The foot of a floor-standing robot arm, 300 a year. Datum: turning axis x = y = 0, floor z = 0, cables at +x.

- Floor: eight M20 anchors at (±278, ±208) and (±208, ±278); 16 mm pins at (-280, ±280).
- Top, z = 236: a ring with 16 M16 screws on a 510 circle. A reducer's 460 flange, 30 deep, is centred below it; the unit hangs down to z = 140.
- Rear, x = 464: a connector plate with M6 screws at y = 0 and ±122, z = 17 and 231; opening 220 x 180 about z = 126.
- Stop block at z = 250: M12 at x = 366 and 418, y = ±63.
- Inside: conduit saddles at z = 16, M6 at x = 197, y = ±11 and ±77; an M6 earth screw on bare metal.
- A stop pin sweeps radii 287 to 343 above z = 256.
- Side, y = -270: a gauge that sets the turning axis's zero, in a 6 mm hole at x = 0, z = 229, with an M5 screw at z = 203.
- Tilting moment: 26 kN m at a drive's peak.

The moment is worst for an anchor when the arm points in line with it: 26 kN m × 347 / 482,000 mm² = 19 kN, which an M20 carries easily. The metal must carry it from the anchors to the top ring. Mass does no harm here, so the base is grey iron, sand-cast upside down round one core.

An 8 mm barrel leads from the ring to four feet, each 38 mm thick. Six ribs stand on the feet's flanks, and a 14 mm cove blends each foot into the barrel, where a sharp corner would gather stress. At the rear, the cable duct takes the place of two more ribs.

The floor's underside stays 8 mm clear of the ground, so underneath only the feet are milled. The top flange is 40 mm deep, for the M16 threads and the 460 mm seat. The connector box rises to 247 mm, under the stop pin's sweep. The earth screw has a raised pad that is milled and left unpainted.

The part in CadQuery (millimetres):

```python
"""Base."""

import math
import cadquery as cq

WALL = 8
STOCK = 3  # on cast faces that are machined
DRAFT = 1.5
ZERO_HOLE = (6, 8)
THREADS = {5: 0.8, 6: 1, 12: 1.75, 16: 2}  # pitch

BASE_TOP = 236
BASE_R = (286, 272)  # of the barrel, at its floor and under its rim
BASE_RIM, BASE_LIP = (270.5, 220), (292, 13)  # the band at its top and the lip round its floor: radius, level
BASE_FLOOR = 8  # underside of the barrel
BASE_FLANGE = 40
BASE_BORE = 230
FOOT_OUT, FOOT_IN, FOOT_HEIGHT = 312, 163, 38  # FOOT_IN: of the machined sole
FOOT_FLANK, FOOT_COVE = 12, 14  # a foot's flank lies this far beyond its rib's middle; radius from foot to barrel
ANCHOR = (278, 208)  # eight M20 anchors
ANCHOR_HOLE = (22, 40, 1.5)  # clearance; counterbore: diameter, depth
RIB_ANGLE, RIB_TOP, RIB_THICK = 61, 188, 14  # a rib stands on each flank of a foot; at the rear the duct takes the place of two
RIB_ANGLES = (RIB_ANGLE, 180 - RIB_ANGLE, 90 + RIB_ANGLE, 270 - RIB_ANGLE, 180 + RIB_ANGLE, 360 - RIB_ANGLE)
BOX_FRONT, BOX_REAR, BOX_HALF, BOX_TOP, BOX_BROW = 312, 464, 140, 247, 45
DUCT_HALF, DUCT_TOP = 172, 182
BOX_MOUTH, BOX_MOUTH_LEVEL = (220, 180, 20), 126
CONNECTOR_SCREWS = [(y, z) for y in (-122, 0, 122) for z in (17, 231)]
RING_BOLTS = (255, 16)  # radius, count
STOP_PAD = 250
STOP_BLOCK_HALF = 76
BASE_CLAMPS = [(197, -44), (197, 44)]  # saddles for the harness
CLAMP_HALF = 33  # from a saddle's middle to its screws
EARTH = (140, -110)
EARTH_PAD = (14, 21)
BASE_ZERO, BASE_GAUGE = (0, 229), (0, 203)  # the zero hole, and the screw hole for its gauge


def level(z, x=0, y=0):
    return cq.Workplane("XY", origin=(x, y, z))


def corner(x, y):
    return cq.selectors.NearestToPointSelector((x, y, 0))


def polygon(points):
    return cq.Sketch().polygon([*points, points[0]])


def oblong(width, height, radius):
    return cq.Sketch().rect(width, height).vertices().fillet(radius)


def turned(sketch, angle=360):
    """A profile of (radius, level) revolved about Z."""
    return cq.Workplane("XZ").placeSketch(sketch).revolve(angle, (0, 0, 0), (0, 1, 0))


def spun(body, angle):
    return body.rotate((0, 0, 0), (0, 0, 1), angle)


def tapped(spots, size, depth):
    """Blind holes; depth: of the screw. Threads stand at their major diameter."""
    pitch = THREADS[size]
    thread_depth = depth + math.ceil(1.5 * pitch)
    core = round((size - pitch) * 10 + 0.01) / 10
    return spots.cboreHole(core, size, thread_depth, thread_depth + math.ceil(2 * pitch))


def foot_outline():
    """Its flanks run along the ribs, from inside the barrel to its two outer sides."""
    a = math.radians(RIB_ANGLE)
    root = (250 * math.cos(a) - FOOT_FLANK * math.sin(a), 250 * math.sin(a) + FOOT_FLANK * math.cos(a))
    toe = (root[0] + (FOOT_OUT - root[1]) / math.tan(a), FOOT_OUT)
    return polygon([root[::-1], toe[::-1], (FOOT_OUT, FOOT_OUT), toe, root]).vertices().fillet(16)


def foot_cove():
    """The blend from a foot's top into the barrel; its legs lie just under both."""
    wall, top, reach = BASE_R[0] - 2.2, FOOT_HEIGHT - 0.3, FOOT_COVE + 4
    profile = polygon([
        (wall - 5, top - 3), (wall + reach, top - 3), (wall + reach, top),
        (wall, top), (wall - 1.2, top + reach), (wall - 5, top + reach),
    ])
    return profile.vertices(corner(wall, top)).fillet(FOOT_COVE)


def hump(front, rear, half, top, radius):
    return (
        level(BASE_FLOOR, (front + rear) / 2)
        .placeSketch(oblong(rear - front, 2 * half, radius))
        .extrude(top - BASE_FLOOR, taper=DRAFT)
        .faces(">Z").edges().fillet(18)
    )


def base_form():
    (rim_r, rim), (lip_r, lip) = BASE_RIM, BASE_LIP
    form = turned(polygon([
        (0, BASE_FLOOR), (lip_r, BASE_FLOOR), (lip_r - 0.2, lip), (BASE_R[0] - 0.6, lip + 4),
        (BASE_R[1], rim), (rim_r, rim + 1.5), (rim_r - 0.5, BASE_TOP + STOCK), (0, BASE_TOP + STOCK),
    ]))

    # feet
    middle, side = (FOOT_OUT + FOOT_IN) / 2, FOOT_OUT - FOOT_IN
    foot = level(BASE_FLOOR).placeSketch(foot_outline()).extrude(FOOT_HEIGHT - BASE_FLOOR, taper=DRAFT)
    sole = (
        cq.Workplane("YX", origin=(middle, middle, BASE_FLOOR))
        .placeSketch(oblong(side, side, 16))
        .extrude(BASE_FLOOR + STOCK, taper=DRAFT)
    )
    cove = spun(turned(foot_cove(), 2 * RIB_ANGLE - 90), 90 - RIB_ANGLE)
    for turn in (0, 90, 180, 270):
        form = form.union(spun(foot, turn)).union(spun(sole, turn)).union(spun(cove, turn))

    # floor under the duct and the box
    skirt = polygon([
        (200, -250), (FOOT_OUT, -250), (BOX_REAR - 8, -BOX_HALF - 12),
        (BOX_REAR - 8, BOX_HALF + 12), (FOOT_OUT, 250), (200, 250),
    ])
    form = form.union(level(BASE_FLOOR).placeSketch(skirt).extrude(FOOT_HEIGHT - 3 - BASE_FLOOR, taper=DRAFT))

    # ribs
    toe = (FOOT_OUT - 10) / math.sin(math.radians(RIB_ANGLE))
    low = oblong(toe - 250, RIB_THICK + 5, 5).moved(cq.Location(((toe + 250) / 2, 0, FOOT_HEIGHT - 2)))
    high = oblong(24, RIB_THICK - 4, 4).moved(cq.Location((262, 0, RIB_TOP)))
    rib = cq.Workplane("XY").placeSketch(low, high).loft(ruled=True)
    for angle in RIB_ANGLES:
        form = form.union(spun(rib, angle))

    # duct and connector box
    form = form.union(hump(150, BOX_FRONT + 40, DUCT_HALF, DUCT_TOP, 40))
    front, rear = BOX_FRONT - 6, BOX_REAR + 60
    brow = (
        polygon([(front - 2, 0), (rear, 0), (rear, BOX_TOP + 1), (BOX_FRONT - 1, BOX_TOP + 1)])
        .vertices(corner(BOX_FRONT - 1, BOX_TOP + 1)).fillet(BOX_BROW)
    )
    box = hump(front, rear, BOX_HALF + 6, BOX_TOP, 45)
    form = form.union(box.intersect(cq.Workplane("XZ").placeSketch(brow).extrude(200, both=True)))
    form = form.cut(level(0, BOX_REAR).box(136, 400, 300, centered=(False, True, False)))

    # pad of the stop block
    pad = (
        level(BOX_TOP - 6, 393)
        .placeSketch(oblong(104, 2 * STOP_BLOCK_HALF + 12, 10))
        .extrude(STOP_PAD + STOCK - BOX_TOP + 6, taper=DRAFT)
    )
    return form.union(pad)


def base_room():
    floor = BASE_FLOOR + WALL
    wall = BASE_R[0] - WALL - 1
    profile = polygon([
        (0, BASE_FLOOR), (160, BASE_FLOOR), (160, floor), (wall, floor),
        (BASE_R[1] - WALL + 3, BASE_TOP - BASE_FLANGE - 20), (242, BASE_TOP - BASE_FLANGE),
        (BASE_BORE - STOCK, BASE_TOP - BASE_FLANGE), (BASE_BORE - STOCK, BASE_TOP + STOCK), (0, BASE_TOP + STOCK),
    ])
    room = turned(profile.vertices(corner(wall, floor)).chamfer(6))
    duct = (
        level(floor, BOX_FRONT - 74)
        .placeSketch(oblong(200, 2 * (DUCT_HALF - 16), 30))
        .extrude(DUCT_TOP - 14 - floor)
    )
    box = (
        level(floor, (BOX_REAR + BOX_FRONT) / 2 - 3)
        .placeSketch(oblong(BOX_REAR - BOX_FRONT - 30, 2 * (BOX_HALF - 10), 20))
        .extrude(BOX_TOP - 28 - floor)
    )
    mouth = (
        cq.Workplane("YZ", origin=(BOX_REAR - 30, 0, BOX_MOUTH_LEVEL))
        .placeSketch(oblong(*BOX_MOUTH))
        .extrude(30)
    )
    earth_pad = level(floor - 1, *EARTH).circle(EARTH_PAD[0]).extrude(EARTH_PAD[1] - floor + 1, taper=3)
    return room.union(duct).union(box).union(mouth).cut(earth_pad)


base = base_form().cut(base_room())

# machined faces
base = base.cut(level(-5, 50).box(900, 800, 10))
base = base.cut(level(BASE_TOP).circle(BASE_R[0]).extrude(10))
base = base.cut(level(STOP_PAD, 395).box(130, 200, 10, centered=(True, True, False)))
base = base.cut(turned(polygon([
    (0, BASE_TOP - BASE_FLANGE - 2), (BASE_BORE, BASE_TOP - BASE_FLANGE - 2),
    (BASE_BORE, BASE_TOP - 1), (BASE_BORE + 1, BASE_TOP), (0, BASE_TOP),
])))

# ring
base = tapped(base.copyWorkplane(level(BASE_TOP)).polarArray(RING_BOLTS[0], 180 / RING_BOLTS[1], 360, RING_BOLTS[1]), 16, 23)

# anchors
for half_x, half_y in (ANCHOR, ANCHOR[::-1]):
    base = (
        base.copyWorkplane(level(FOOT_HEIGHT))
        .rarray(2 * half_x, 2 * half_y, 2, 2)
        .cboreHole(*ANCHOR_HOLE, FOOT_HEIGHT)
    )

# locating
base = base.copyWorkplane(level(FOOT_HEIGHT)).pushPoints([(-280, 280), (-280, -280)]).hole(16, FOOT_HEIGHT)

# drains
base = base.copyWorkplane(level(BASE_FLOOR + WALL)).polarArray(195, 180 / 8, 360, 8).hole(9, WALL)

# plate
base = tapped(base.copyWorkplane(cq.Workplane("YZ", origin=(BOX_REAR, 0, 0))).pushPoints(CONNECTOR_SCREWS), 6, 9)

# clamps
clamp_screws = [(x, y + side * CLAMP_HALF) for x, y in BASE_CLAMPS for side in (1, -1)]
base = base.copyWorkplane(level(BASE_FLOOR + WALL)).pushPoints(clamp_screws).hole(6, WALL)

# earth
base = base.copyWorkplane(level(EARTH_PAD[1])).pushPoints([EARTH]).hole(6, EARTH_PAD[1] - BASE_FLOOR)

# zero
base = base.copyWorkplane(cq.Workplane("XZ", origin=(0, -BASE_RIM[0], 0))).pushPoints([BASE_ZERO]).hole(*ZERO_HOLE)

# gauge
base = tapped(base.copyWorkplane(cq.Workplane("XZ", origin=(0, -BASE_R[1] - 1.5, 0))).pushPoints([BASE_GAUGE]), 5, 6)

# stop
base = tapped(base.copyWorkplane(level(STOP_PAD, 392)).rarray(2 * 26, 2 * 63, 2, 2), 12, 18)

result = base
```
